Turned by a motor at up to 1,500 rpm and 88 Nm, this screw moves a 70.5 mm long ball nut through at least 275 mm with 50 kN either way. Measured from the thrust bearing's inner face towards the motor, it carries the bearing (30 mm bore, 28 mm wide), an M30 x 1.5 locknut 18 mm wide, and a coupling of 25 mm bore and 40 mm depth with a 5 mm cross pin 10 mm from the shaft's tip; the other end is free, and the whole may be 530 mm long. The nut's 6 mm balls run on a 40 mm pitch circle at 10 mm right-hand lead, and its inside leaves room for a 38 mm screw; travel error must stay within 0.052 mm in 300 mm, and we can neither grind nor roll a helix.

Hardening after cutting would spoil the lead, and nothing here could correct it. I start from shaft bar already induction hardened 3.5 mm deep and turn the groove in the hard skin. The groove is 2 mm deep, so hard steel remains under its root.

- **Groove:** a gothic arch of 3.17 mm radius, touching the ball at 38° on both flanks. It runs out at both ends of a 380 mm thread, which gives the nut 34.5 mm beyond its travel. Ridges are rounded 0.2 mm.
- **Bearing end:** the seat is 30 h6 and 24 mm long. The bearing spans the 3.5 mm relief beyond it, so the locknut can clamp it. Seat and thread lie in the tough core.
- **Journal:** 25 h7 and 50 mm long, cross-drilled 5 mm.
- **Grinding:** both ends have centre holes, and undercuts at the shoulders free the wheel.

Lead error and the groove's form after polishing must be measured on the first pieces.

CAD program (build123d, mm):

```python
"""Screw: z runs from the plain, free end towards the motor; the thrust bearing's inner face is at z = 380 (TRACK_L)."""

from math import acos, atan, cos, degrees, pi, radians, sin, sqrt, tan
from build123d import *

LEAD, PITCH_R = 10, 20
LEAD_ANGLE = degrees(atan(LEAD / (2 * pi * PITCH_R)))
BALL_D = 6
ARCH_R, CONTACT_ANGLE = 3.17, 38  # at rest; the rated thrust turns it to 43 degrees, with a contact from 22 to 65
ARCH_SHIFT = (ARCH_R - BALL_D / 2) * Vector(cos(radians(CONTACT_ANGLE)), sin(radians(CONTACT_ANGLE)))
ARCH_DEPTH = sqrt(ARCH_R**2 - ARCH_SHIFT.Y**2) - ARCH_SHIFT.X
SCREW_D, SCREW_L, TRACK_L = 38, 480, 380
RIDGE_FILLET, RIDGE_RUN_OUT = 0.2, 8  # the arch reaches nearly 67 degrees
CREASE_W, CREASE_DEPTH, CREASE_SLOPE = 0.3, 0.15, 20  # the fine line along the ridge
TAIL_CHAMFER, SHOULDER_CHAMFER, CHAMFER = 2.5, 1.5, 1
SEAT_D, SEAT_L = 29.99, 24  # 30 h6, for a double-row thrust bearing ZKLN 3062, 28 wide, which spans the relief
LOCK_L = 26
LOCK_CREST_D = 29.92  # 6g, so that the bearing passes over it
RELIEF_D, RELIEF_W, RELIEF_FILLET = 27.7, 3.5, 0.6
JOURNAL_D = 24.99  # 25 h7, for a coupling or pulley
UNDERCUT_W, UNDERCUT_DEPTH, UNDERCUT_RAMP = 2.5, 0.3, 1  # DIN 509 E at the ground shoulders, without its root radius
PIN_D, PIN_FROM_TIP = 5, 10  # the hole goes right through
CENTRE_D, CENTRE_ANGLE = 5.3, 60  # DIN 332 A 2.5; a second one in the plain end
PILOT_D, PILOT_DEPTH, PILOT_POINT = 2.5, 4.6, 0.75  # clears the centre's tip
SEAT_END = TRACK_L + SEAT_L
LOCK_END = SEAT_END + LOCK_L
NUT_L = 70.5
TRACK_ANGLE = 90  # where the groove crosses the nut's middle
NUT_END = NUT_L / 2
TAIL_OUT = 243  # as assembled, from the nut's end face on the motor side to the screw's plain end
SCREW_TURN = 105  # as assembled, of the cross hole from the nut's x axis; here the hole lies along x
NUT_AT = TAIL_OUT - NUT_END
TRACK_START = (NUT_AT + LEAD * (SCREW_TURN - TRACK_ANGLE) / 360) % LEAD  # height of the screw's groove on its x axis


def polar(radius, angle, z=0):
    return Vector(radius * cos(radians(angle)), radius * sin(radians(angle)), z)


def screw_groove():
    """The screw's arch as (r, across), rounded into the ridge on both sides."""
    centre = Vector(PITCH_R + ARCH_SHIFT.X, -ARCH_SHIFT.Y)
    blend = degrees(acos((centre.X - SCREW_D / 2 + RIDGE_FILLET) / (ARCH_R + RIDGE_FILLET)))
    with BuildSketch() as section:
        with BuildLine():
            flank = RadiusArc((PITCH_R - ARCH_DEPTH, 0), centre + polar(ARCH_R, 180 - blend), ARCH_R)
            edge = JernArc(flank @ 1, flank % 1, RIDGE_FILLET, blend - RIDGE_RUN_OUT)
            end = Line(edge @ 1, edge @ 1 + edge % 1) @ 1
            mirror(about=Plane.XZ)
            Line(end, (end.X, -end.Y))
        make_face()
    return section.sketch


def crease():
    with BuildSketch() as section:
        with Locations((SCREW_D / 2, LEAD / 2)):
            Trapezoid(CREASE_W + 4 * CREASE_DEPTH / tan(radians(CREASE_SLOPE)), 2 * CREASE_DEPTH, CREASE_SLOPE, rotation=90)
    return section.sketch


def helical(section, start, turns, angle=0):
    """Turns of a section that stands square to the helix, from the height start at that angle."""
    with BuildPart() as turn:
        with BuildLine():
            Helix(LEAD, LEAD, PITCH_R)
        with BuildSketch(Plane.XZ.rotated((LEAD_ANGLE, 0, 0))):
            add(section)
        sweep(is_frenet=True)
    return [Pos(0, 0, start + k * LEAD) * Rot(0, 0, angle) * turn.part for k in range(turns)]


def undercut(r, z, way):
    """Points (r, z) of the relief where a round meets its shoulder, running out along way."""
    return [(r - UNDERCUT_DEPTH, z), (r - UNDERCUT_DEPTH, z + way * (UNDERCUT_W - UNDERCUT_RAMP)), (r, z + way * UNDERCUT_W)]


top, seat, lock, relief, journal = (d / 2 for d in (SCREW_D, SEAT_D, LOCK_CREST_D, RELIEF_D, JOURNAL_D))
ramp = lock - relief
centre = [(0, PILOT_DEPTH + PILOT_POINT), (PILOT_D / 2, PILOT_DEPTH),
          (PILOT_D / 2, (CENTRE_D - PILOT_D) / 2 / tan(radians(CENTRE_ANGLE / 2))), (CENTRE_D / 2, 0)]
with BuildPart() as screw:
    with BuildSketch(Plane.XZ) as outline:
        Polygon(*centre, (top - TAIL_CHAMFER, 0), (top, TAIL_CHAMFER),
                (top, TRACK_L - SHOULDER_CHAMFER), (top - SHOULDER_CHAMFER, TRACK_L), *undercut(seat, TRACK_L, 1),
                (seat, SEAT_END - CHAMFER / 2), (seat - CHAMFER / 2, SEAT_END), (relief, SEAT_END),
                (relief, SEAT_END + RELIEF_W - ramp), (lock, SEAT_END + RELIEF_W), (lock, LOCK_END - ramp), (relief, LOCK_END),
                *undercut(journal, LOCK_END, 1), (journal, SCREW_L - CHAMFER), (journal - CHAMFER, SCREW_L),
                *[(r, SCREW_L - z) for r, z in centre[::-1]], align=None)
        fillet(outline.vertices().sort_by_distance((relief, SEAT_END))[0], RELIEF_FILLET)
    revolve(axis=Axis.Z)
    for section in (screw_groove(), crease()):  # hard-turned instead of rolled
        add(helical(section, TRACK_START - 2 * LEAD, TRACK_L // LEAD + 3), mode=Mode.SUBTRACT)
    with Locations(Plane.YZ * Pos(0, SCREW_L - PIN_FROM_TIP)):
        Cylinder(PIN_D / 2, 2 * JOURNAL_D, mode=Mode.SUBTRACT)

result = screw.part
```
